A small camera pod tilts between two cheeks at the front of a robot. A servo carries one side, and this piece is the bearing on the other. Measured from the pod's side face along the tilt axis, the printed cheek runs from 0.4 to 3.7 mm and has a reamed 8.0 mm seat right through; a neighbouring housing starts at 4.1 mm. The pod offers an M3 insert, 3 mm deep, on the axis. The pod is hung between the cheeks first, so the piece has to go in from outside. It swings through 60° at up to 60° a second, dry and in dust, and takes at most 25 N when the robot pushes the pod against a post. Fifty a year.

Because the pod is already between the cheeks, the pivot can't be part of it. It's a loose plug, pushed in through the cheek and screwed to the pod, and it turns with the pod.

I turn it from brass, which runs dry in printed plastic without rusting. It's 7.9 mm across, so it has 0.1 mm of play in the seat, and 3 mm long. That puts 2.6 mm of it in the cheek and ends it 1.1 mm short of the housing. At 25 N the pressure is 25/(7.9 × 2.6) = 1.2 MPa, little for a slow swing.

A screw head on top would hit the housing, so the M3 is countersunk flush. The 6.8 mm sink leaves a rim of 0.55 mm, and the 3 mm length lets an M3 × 6 screw fill the insert. A 0.4 mm chamfer on the inner end helps it find the seat.

CAD program (CadQuery, mm):

```python
"""Pivot journal."""

import cadquery as cq

LEAD_IN = 0.4
M3_CLEAR = 3.4
M3_SINK = 6.8
JOURNAL_SEAT = 8
JOURNAL_PLAY = 0.1
JOURNAL_L = 3

r = (JOURNAL_SEAT - JOURNAL_PLAY) / 2
journal = (
    cq.Workplane("XY")
    .circle(r)
    .extrude(JOURNAL_L)
    .faces("<Z")
    .edges()
    .chamfer(LEAD_IN)
    .faces(">Z")
    .workplane()
    .cskHole(M3_CLEAR, M3_SINK, 90)  # ISO 10642 M3
)

result = journal
```
